- Driven wheel of a light line-following robot, overhung on a gearmotor's shaft.
- Datum: the gearbox's outer face, measured outwards along the shaft.
- Shaft: 3 mm round, 2.5 mm over its flat, which runs from 1 mm to the shaft's end at 9.3 mm; that end has a 0.3 mm chamfer.
- Tyre: a rubber O-ring, 34 mm inside and 4.5 mm thick, with its middle at 8 mm. That position sets the robot's track.
- Room: from 2 mm, to clear screw heads on the gearbox, out to 15 mm.
- Load: 1.3 N on the tyre; torque 0.01 N m running and 0.03 N m stalled; 290 rpm.
- Pupils push it on by hand, and it must not wobble or work loose.
- Dry classrooms. Quantity: 2,000 a year.

The fit on the shaft decides this part. The bore is D-shaped, 3.04 mm across, and two small ribs opposite the flat each crush by 0.1 mm, pressing the shaft onto its flat. That takes up the play that would let the wheel wobble. The bore's floor meets the shaft's end at 9.3 mm and so puts the tyre's middle at 8 mm. A 1.8 mm hole vents the bore.

At stall the flat carries 30 N mm / 0.75 mm = 40 N over 1.1 x 5.2 mm between the lead-ins, 7 MPa on average and twice that at the edge, which ABS bears.

The groove's root is 35 mm across, so the O-ring is stretched by 3% and grips. The rim is 37 mm across and 5 mm wide. As the groove is an undercut, two slides in the injection mould form it.

A dished web 1.6 mm thick joins hub and rim. Eight bosses with 2 mm holes stand on its inner side, joined in pairs by ribs. Hub and bosses start 3.5 mm from the gearbox.

The part in CadQuery (millimetres):

```python
"""Wheel; z = 0 is the tyre's middle, 8 mm out from the gearbox's face, and +z points outwards."""

from math import cos, radians, sin, tan
import cadquery as cq

DRAFT = 1  # degrees, on moulded walls
SLOPE = tan(radians(DRAFT))
ROOT_R = 0.4  # in the inside corners of mouldings
TYRE_D, TYRE_CORD = 43, 4.5  # a stock O-ring, drawn as sold; stretched on the rim it is 0.9 larger
TYRE_STRETCH = 1  # the tyre's bore is this much under the groove's root
TRACK = 138
RIM_D, RIM_W, RIM_INSIDE_D = 37, 5, 32.5
WEB_T, DISH_D, DISH_DEPTH = 1.6, 27, 1
HUB_D, HUB_IN = 6.4, 4.5  # hub and bosses end this far inside the tyre's middle
BOSS_D, BOSS_HOLE, BOSS_RADII, BOSS_ARMS, RIB_T = 4.4, 2, (5, 10.5), 4, 1.2
HUB_NOSE, HUB_VENT = 2.3, 1.8  # the hub ends this far outside the tyre's middle, with a hole in the floor of its bore
HUB_PLAY, LEAD_IN = 0.04, 0.3
CRUSH, CRUSH_R, CRUSH_L, CRUSH_ANGLES = 0.1, 0.3, 4.9, (210, 330)  # ribs that the shaft flattens by this much each, and that push it onto its flat
GEARBOX_Y = 61  # the gearbox's face from the centre line
SHAFT_D = 3
SHAFT_FLAT = 2.5
SHAFT_L = 9.3


def polar(radius, angle):
    return radius * cos(radians(angle)), radius * sin(radians(angle))


def at_bosses(radius, solid):
    return (
        cq.Workplane("XY", origin=(0, 0, -HUB_IN))
        .polarArray(radius, 0, 360, BOSS_ARMS)
        .eachpoint(lambda loc: solid.moved(loc), True)
    )


face, groove = RIM_W / 2, (TYRE_D + TYRE_STRETCH - TYRE_CORD) / 2
floor = GEARBOX_Y + SHAFT_L - TRACK / 2  # the shaft's end stops here, and so sets the track
ring_back, dish, dish_back = face - WEB_T, face - DISH_DEPTH, face - DISH_DEPTH - WEB_T

section = (
    cq.Sketch()
    .polygon([
        (0, -HUB_IN), (HUB_D / 2, -HUB_IN), (HUB_D / 2 + SLOPE * HUB_IN, dish_back),
        (DISH_D / 2 + DISH_DEPTH / 2, dish_back), (DISH_D / 2 + DISH_DEPTH, ring_back),
        (RIM_INSIDE_D / 2 - 0.2, ring_back), (RIM_INSIDE_D / 2, -face), (RIM_D / 2, -face), (RIM_D / 2, face),
        (DISH_D / 2, face), (DISH_D / 2 - DISH_DEPTH / 2, dish), (HUB_D / 2 - 0.4, dish), (HUB_D / 2 - 0.7, HUB_NOSE), (0, HUB_NOSE),
        (0, -HUB_IN),
    ])
    .vertices(cq.selectors.BoxSelector((0, ring_back - 0.01, -1), (RIM_D, dish + 0.01, 1)))
    .fillet(ROOT_R)
    .reset()
    .push([(groove, 0)])
    .circle(TYRE_CORD / 2, mode="s")
    .reset()
)
wheel = cq.Workplane("XZ").placeSketch(section).revolve(360, (0, 0, 0), (0, 1, 0))

height = HUB_IN + dish_back
boss = cq.Solid.makeCone(BOSS_D / 2, BOSS_D / 2 + SLOPE * height, height)
for radius in BOSS_RADII:
    wheel = wheel.union(at_bosses(radius, boss))
web = wheel.faces("|Z").faces(
    cq.selectors.BoxSelector((-RIM_D, -RIM_D, dish_back - 0.01), (RIM_D, RIM_D, dish_back + 0.01))
)
roots = [edge for wire in web.val().innerWires() for edge in wire.Edges()]
wheel = wheel.newObject(roots).fillet(ROOT_R / 2)

ribs = (
    cq.Workplane("XY", origin=(0, 0, dish_back))
    .polarArray(sum(BOSS_RADII) / 2, 0, 360, BOSS_ARMS)
    .rect(BOSS_RADII[1] - BOSS_RADII[0], RIB_T)
    .extrude(1 - height, taper=DRAFT)
)
wheel = wheel.union(ribs)

boss_hole = cq.Solid.makeCone(BOSS_HOLE / 2 + SLOPE * (HUB_IN + dish), BOSS_HOLE / 2, HUB_IN + dish)
for radius in BOSS_RADII:
    wheel = wheel.cut(at_bosses(radius, boss_hole))

# for the N20's 3 mm D shaft
shaft = (
    cq.Sketch()
    .circle((SHAFT_D + HUB_PLAY) / 2)
    .push([(0, SHAFT_FLAT)])
    .rect(SHAFT_D, SHAFT_D, mode="s")
    .reset()
)
wheel = wheel.cut(cq.Workplane("XY", origin=(0, 0, -HUB_IN)).placeSketch(shaft).extrude(HUB_IN + floor))
wheel = wheel.cut(cq.Workplane("XY").circle(HUB_VENT / 2).extrude(HUB_NOSE))
mouth = cq.selectors.BoxSelector(
    (-SHAFT_D / 2, -SHAFT_D / 2, -HUB_IN - 0.01), (SHAFT_D / 2, SHAFT_D / 2, -HUB_IN + 0.01)
)
wheel = wheel.edges(mouth).chamfer(LEAD_IN)

crush_ribs = (
    cq.Workplane("XY", origin=(0, 0, floor - CRUSH_L))
    .pushPoints([polar(SHAFT_D / 2 - CRUSH + CRUSH_R, angle) for angle in CRUSH_ANGLES])
)
crush_tip = cq.Solid.makeCone(CRUSH_R / 8, CRUSH_R, 2 * LEAD_IN, cq.Vector(0, 0, -2 * LEAD_IN))
wheel = wheel.union(crush_ribs.circle(CRUSH_R).extrude(CRUSH_L))
wheel = wheel.union(crush_ribs.eachpoint(lambda loc: crush_tip.moved(loc), True))

result = wheel
```
